Each drive wheel of a small tug is turned by a roller chain. This piece is the driven end, on the wheel's hub.

- Chain 06B-1: pitch 9.525 mm, rollers 6.35 mm, 5.8 mm between the inner plates. The shafts are 141 mm apart, with a few millimetres of adjustment.
- The driving sprocket has 13 teeth and turns at 200 rpm. The wheel should turn at about 96 rpm.
- The hub has a pilot 54 mm across and 5 mm long, six M4 threads on a 63 mm circle, and a 72 mm shoulder behind.
- Torque: 11 N m rated, 23 N m peak, both ways.
- Dusty halls, behind a guard. The chain is replaced when worn; this piece should outlast several.
- 240 a year.

The speeds ask for 13 × 200 / 96 = 27 teeth. On 141 mm centres this needs a chain of 50 links, an even number, so no cranked link is needed.

At peak torque the chain pulls 23 / 0.041 = 560 N. C45 resists wear better than mild steel, and a 5 mm plate of it runs between the chain's inner plates with 0.8 mm of play. It also fills the pilot's length exactly. The teeth are laser-cut; the bore is then machined to 54 mm, because it alone centres the wheel on the hub. On teeth with square edges, a chain that comes in more than 0.4 mm to one side lands with its inner plates. So the teeth have a bevel on both faces, 1.2 mm deep at the tips and running out 3 mm below them, which leads in a chain that is up to 1.6 mm to one side; it is turned when the bore is machined.

Six 4.5 mm holes take the M4 screws, which share the peak at about 120 N each. The pitch circle is 82 mm across, so the chain's plates pass just outside the hub's 72 mm shoulder, and 4 mm of metal is left between the holes and the tooth gaps.

CAD program (CadQuery, mm):

```python
"""Chain wheel."""

import math
import cadquery as cq

CLEAR = {3: 3.4, 4: 4.5, 5: 5.5, 6: 6.6, 8: 9, 10: 11, 12: 13.5}
PITCH = 9.525
ROLLER_D = 6.35
LARGE_TEETH = 27
SPROCKET_T = 5
HUB_PILOT = 54
HUB_PCD = 63
BEVEL, BEVEL_L = 1.2, 3  # on both faces of the teeth: depth at the tips, and reach below them
X = cq.Vector(1, 0, 0)


def turned(p, angle):
    """The point p, turned about the z axis."""
    c, s = math.cos(math.radians(angle)), math.sin(math.radians(angle))
    return cq.Vector(p.x * c - p.y * s, p.x * s + p.y * c, 0)


def pitch_radius(teeth):
    return PITCH / 2 / math.sin(math.pi / teeth)


def sprocket_teeth(teeth, plane="XY"):
    """The outline of an 06B sprocket, with a roller seat on its x axis."""
    seat, radius, step = ROLLER_D / 2 + 0.08, pitch_radius(teeth), 360 / teeth
    first = X * radius
    second = turned(first, step)
    chord, outward = (second - first).normalized(), (first + second).normalized()
    flank = lambda centre, way, angle: centre + (way * math.cos(math.radians(angle)) + outward * math.sin(math.radians(angle))) * (PITCH - seat)
    rise, fall = [flank(second, chord * -1, a) for a in (0, 14, 28)], [flank(first, chord, a) for a in (28, 14, 0)]
    start = turned(fall[-1], -step)
    sketch = cq.Workplane(plane).moveTo(start.x, start.y)
    for k in range(teeth):
        spun = lambda p: turned(p, k * step)
        sketch = (
            sketch.threePointArc(spun(first - X * seat), spun(rise[0]))
            .threePointArc(spun(rise[1]), spun(rise[2]))
            .lineTo(spun(fall[0]).x, spun(fall[0]).y)
            .threePointArc(spun(fall[1]), spun(fall[2]))
        )
    return sketch.close()


wheel = sprocket_teeth(LARGE_TEETH).extrude(SPROCKET_T)
tip = max(math.hypot(v.X, v.Y) for v in wheel.vertices().vals())

# the half section with both bevels, which lead the chain on; it reaches beyond the tips
bevels = (
    cq.Workplane("XZ")
    .polyline([(0, 0), (tip - BEVEL_L, 0), (tip + BEVEL_L, 2 * BEVEL), (tip + BEVEL_L, SPROCKET_T - 2 * BEVEL),
               (tip - BEVEL_L, SPROCKET_T), (0, SPROCKET_T)])
    .close()
    .revolve(360, (0, 0, 0), (0, 1, 0))
)

result = (
    wheel.intersect(bevels)
    .faces(">Z")
    .workplane(origin=(0, 0, SPROCKET_T))
    .hole(HUB_PILOT)
    .polarArray(HUB_PCD / 2, 0, 360, 6)
    .hole(CLEAR[4])
)
```
